On each side of a conveyor beam an M6 x 30 socket-head jack screw pushes a 12 mm thick bearing plate forward to stretch the belt, and this part is the fixed abutment that the screw turns in. From the bearing plate's rear end, on the centre line of the 52 mm high beam side, two M6 screws fix the part to the beam at 22 and 44 mm; the jack's axis runs 18 mm below that line and 6 mm out from the beam, and the bearing plate may come back by 7 mm. Each jack pushes with up to 500 N, a key must reach its head behind the abutment, and 24 are made a year, preferably alike for left and right.

I mill an L-shaped lug from 12 mm 6061-T6. The long leg is 44 × 18 mm and carries the two fixing holes. The short leg hangs down to the jack and is 12 mm long in the screw's direction, which gives the M6 thread 12 turns.

The lug starts 10 mm behind the bearing plate, more than the 7 mm it may come back. Behind the short leg the metal is cut away up to 9 mm below the centre line, so the jack's head turns with 4 mm of room above it.

At the leg's root, 500 N at 9 mm gives 4500 / 288 = 16 MPa, and a 5 mm radius eases the corner. The thread runs through the middle of the thickness, so the same part fits either side of the beam.

CAD program (CadQuery, mm):

```python
"""Take up."""

import cadquery as cq

CHEEK_T = 12
TAKE_UP_HOLES = (12, 34)
JACK_DROP = 18
JACK_THREAD = 12
CLEAR = {3: 3.4, 4: 4.5, 5: 5.5, 6: 6.6, 8: 9, 10: 11, 12: 13.5}


def make_take_up():
    """x = 0 is the lug's front end, 10 mm behind the bearing plate, and y = 0 the beam's centre line; the jack screw pushes the plate toward -x."""
    end, low = TAKE_UP_HOLES[1] + 10, -JACK_DROP - 8
    lug = (
        cq.Workplane("XY")
        .polyline([(0, low), (JACK_THREAD, low), (JACK_THREAD, -9), (end, -9), (end, 9), (0, 9)])
        .close()
        .extrude(CHEEK_T)
    )
    lug = lug.edges(cq.selectors.NearestToPointSelector((JACK_THREAD, -9, CHEEK_T / 2))).fillet(5)
    lug = lug.edges("|Z and <Y").fillet(2)
    lug = lug.edges("|Z and (>X or >Y)").fillet(3)
    lug = (
        lug.faces(">Z")
        .workplane(origin=(0, 0, CHEEK_T))
        .pushPoints([(x, 0) for x in TAKE_UP_HOLES])
        .hole(CLEAR[6])
    )
    jack = cq.Workplane("YZ").center(-JACK_DROP, CHEEK_T / 2).circle(6 / 2).extrude(JACK_THREAD + 1)
    return lug.cut(jack)


result = make_take_up()
```
